- Red hand grip of a quarter-turn isolator; it also houses the padlock flap.
- Datum: turning axis and door face; heights from the door. "Nose" and "tail" are the grip's two ends.
- Below it: a bezel, top at 12, with a collar 22 across up to 16.
- Drive: an 11 mm square from 16 to 21.8, held by an ST3.5 screw from the front.
- Flap: 13 wide, from 28 to 41 high, reaching 22 to the nose and 30 to the tail. It swings 55° on a 3 mm pin, 16 tailward at 36.5. A keel 7 wide dips to 24.4, 12 noseward.
- Plunger, 19 tailward: stem 4.5, head 6, spring seat at 14.5.
- Detent: 4 mm ball at radius 14.8, 50° clockwise from the tail, spring seat at 36.2.
- A 2 mm tool must pass through, 10 noseward and 13.5 aside.
- 5 N m; daily hosing; 4,000 a year.

One moulding can combine handle, flap housing and bores, so the grip is PA6-GF30 in red. A round hub, 47 mm across, covers the bezel. From it rises a bar 32 mm wide, up to 41 mm off the door, whose tail runs out to 35.5 mm, with its underside 25.8 mm off the door for the fingers.

The grip is hollow from below, mostly with 2.2 mm walls, so that the thick bar doesn't sink; the nose's cheeks and the tail keep sections of about 5 mm, which may still show sink marks. The flap's slot is 13.7 mm wide, with an opening through its floor for the keel. Plunger, detent and tool holes all run along the mould's opening direction. Only the pivot hole needs a side pin; it ends in the hollow of the far cheek, whose closed outer wall keeps the flap's pin from passing through.

The 11.1 mm square socket engages over 5.3 mm. At 5 N m the pressure at the ends of its flats is about 5,000 / (4 × ½ × 4.5 × 5.3 × 3) = 35 MPa, which the glass-filled material carries.

The part in build123d (millimetres):

```python
"""Grip."""

from functools import cache
from math import cos, radians, sin, tan
from build123d import *

DRAFT = 0.7
CUT = Mode.SUBTRACT
BEZEL_H = 12
HUB_R = 23.5
DOME_R = 45
DOME_TOP = 22
GRIP_NOSE, GRIP_TAIL, GRIP_W, GRIP_TOP, NOSE_R, GRIP_EDGE, BLEND = -22, 35.5, 32, 41, 10, 7.5, 4
FLAP_W = 13
FLAP_TAIL = 30
FLAP_FLOOR = 28
TOOL_HOLE, TOOL_X, TOOL_Y = 2.4, -10, 13.5
SKIN = 2.2
HUB_Z = BEZEL_H + 0.3
GRIP_BELLY = FLAP_FLOOR - SKIN
PIVOT_X = 16
PIVOT_Z = 36.5
PIN_D = 3
FLAP_SWING = 55
TAIL_T = 3
SHACKLE, SHACKLES, KEEL_W = 8.4, [(-12, 30.8), (-4, 34.4), (4, 34.4)], 7  # any 5 mm shackle holds the flap 20 degrees open
PLUNGER_X = 19
PLUNGER_D = 4.5
PLUNGER_HEAD = 6
WELL_Z = 14.5
BALL = 4
DETENT_R = 14.8
DETENT_ANGLE = -50
DETENT_TOP = 36.2
COUPLER_TOP = 21.8
COLLAR_Z = 16
DRIVE_SQUARE = 11
TAIL_CORE_X = 25
TAIL_CORE_Y = 10.6


def post(d, z0, z1, at=((0, 0),), taper=0, mode=Mode.ADD):
    """Round bosses or holes from z0 to z1, which narrow on the way by the taper."""
    r, h = d / 2, abs(z1 - z0)
    planes = [Plane((x, y, z0), x_dir=(1, 0, 0), z_dir=(0, 0, z1 - z0)) for x, y in at]
    add([Solid.make_cone(r, r - h * tan(radians(taper)), h, plane) if taper else Solid.make_cylinder(r, h, plane) for plane in planes], mode=mode)


def pad(w, h, z0, z1, at=((0, 0),), taper=DRAFT, mode=Mode.ADD, r=0):
    """Rectangular ribs or pockets, likewise; r rounds their corners."""
    faces = [Face.make_rect(w, h, Plane((x, y, z0), x_dir=(1, 0, 0), z_dir=(0, 0, z1 - z0))) for x, y in at]
    extrude([face.fillet_2d(r, face.vertices()) if r else face for face in faces], abs(z1 - z0), taper=taper, mode=mode)


def polar(r, angle):
    return r * cos(radians(angle)), r * sin(radians(angle))


@cache
def grip_bar(inset=0):
    """The pistol grip's outer form, or the room inside it."""
    half, nose = GRIP_W / 2 - inset, NOSE_R - inset
    with BuildPart() as p:
        with BuildSketch():
            with BuildLine():
                front = CenterArc((GRIP_NOSE + NOSE_R, 0), nose, 180, -58)
                flank = TangentArc(front @ 1, ((front @ 1).X + (half - (front @ 1).Y) / tan(radians(16)), half), tangent=front % 1)
                side = Line(flank @ 1, (GRIP_TAIL - GRIP_W / 2, half))
                RadiusArc(side @ 1, (GRIP_TAIL - inset, 0), half)
                mirror(about=Plane.XZ)
            make_face()
        extrude(amount=GRIP_TOP - inset, dir=(0, 0, 1))
        draft(p.faces().filter_by(Plane.XY, reverse=True), Plane.XY, DRAFT)
        fillet(p.edges().group_by(Axis.Z)[-1], GRIP_EDGE - inset)
    return p.part


@cache
def grip_hollow():
    with BuildPart() as p:
        with Locations((0, 0, DOME_TOP - DOME_R)):
            Sphere(DOME_R - SKIN, rotation=(0, 0, 90))
        add(grip_bar(SKIN))
        post(2 * (HUB_R - SKIN), HUB_Z, GRIP_TOP, taper=DRAFT, mode=Mode.INTERSECT)
        pad(4 * HUB_R, FLAP_W + 2 * SKIN, GRIP_TOP, GRIP_BELLY, mode=CUT)  # walls and floor of the flap's slot
        pad(HUB_R, GRIP_W, GRIP_TOP, GRIP_BELLY, [(-HUB_R / 2 - 9, 0)], mode=CUT)  # the cheeks are solid where they thin out
        pad(BALL + 3, BALL + 3, GRIP_TOP, HUB_Z + 0.2, [polar(DETENT_R, DETENT_ANGLE)], mode=CUT, r=3)  # boss of the detent
    return p.part


FLOOR_END = PIVOT_X + (GRIP_TOP - TAIL_T - PIVOT_Z + (PIVOT_Z - FLAP_FLOOR) * cos(radians(FLAP_SWING))) / sin(radians(FLAP_SWING))
SLOT_END, PIVOT_END = FLAP_TAIL + 0.8, FLAP_W / 2 + 3


def keel_pocket(mode):
    pad(SHACKLE + 2 * SKIN, KEEL_W + 0.6, FLAP_FLOOR, SHACKLES[0][1] - SHACKLE / 2 - SKIN - 0.3, [(SHACKLES[0][0], 0)], mode=mode, r=0.8)


with BuildPart() as p:
    with Locations((0, 0, DOME_TOP - DOME_R)):
        Sphere(DOME_R, rotation=(0, 0, 90))
    add(grip_bar())
    fillet([e for e in p.edges(Select.NEW) if e.center().Z > 0], BLEND)
    post(2 * HUB_R, HUB_Z, GRIP_TOP, taper=DRAFT, mode=Mode.INTERSECT)
    add(grip_bar())
    with BuildSketch(Plane.XZ):  # finger room under the tail
        with BuildLine():
            FilletPolyline((HUB_R, HUB_Z), (HUB_R + 0.2, GRIP_BELLY), (GRIP_TAIL, GRIP_BELLY), radius=2)
            Polyline((GRIP_TAIL, GRIP_BELLY), (GRIP_TAIL + 1, 0), (0, 0), (0, HUB_Z), (HUB_R, HUB_Z))
        make_face()
    revolve(mode=CUT)
    add(grip_hollow(), mode=CUT)
    post(3.6, GRIP_BELLY - 2, GRIP_TOP - 4, [(TAIL_CORE_X, y) for y in (TAIL_CORE_Y, -TAIL_CORE_Y)], DRAFT, CUT)  # coring of the tail
    pad(DRIVE_SQUARE + 5, DRIVE_SQUARE + 5, GRIP_BELLY, COLLAR_Z + 0.5, r=3.5)
    post(PLUNGER_HEAD + 3, GRIP_BELLY, HUB_Z + 0.2, [(PLUNGER_X, 0)], DRAFT)
    pad(2 * SLOT_END, FLAP_W + 0.7, GRIP_TOP, FLAP_FLOOR, mode=CUT)
    pad(SLOT_END - FLOOR_END - 0.2, FLAP_W + 0.3, FLAP_FLOOR, GRIP_BELLY - 3, [((SLOT_END + FLOOR_END - 0.2) / 2, 0)], 0, CUT)
    keel_pocket(CUT)
    pad(DRIVE_SQUARE + 0.1, DRIVE_SQUARE + 0.1, COLLAR_Z, COUPLER_TOP, mode=CUT, r=1)
    post(3.8, COUPLER_TOP, FLAP_FLOOR, mode=CUT)
    post(7.2, FLAP_FLOOR, COUPLER_TOP + SKIN, taper=DRAFT, mode=CUT)
    post(PLUNGER_D + 0.2, HUB_Z, WELL_Z, [(PLUNGER_X, 0)], mode=CUT)
    post(PLUNGER_HEAD + 0.4, FLAP_FLOOR, WELL_Z, [(PLUNGER_X, 0)], DRAFT, CUT)
    post(BALL + 0.3, HUB_Z, DETENT_TOP, [polar(DETENT_R, DETENT_ANGLE)], DRAFT, CUT)
    post(TOOL_HOLE, HUB_Z, GRIP_BELLY, [(TOOL_X, TOOL_Y), (TOOL_X, -TOOL_Y)], mode=CUT)
    with BuildSketch(Plane.XZ.offset(-PIVOT_END)):  # the flap's pin goes in from the -Y side
        with Locations((PIVOT_X, PIVOT_Z)):
            Circle(PIN_D / 2)
    extrude(amount=GRIP_W, mode=CUT)

result = p.part
```
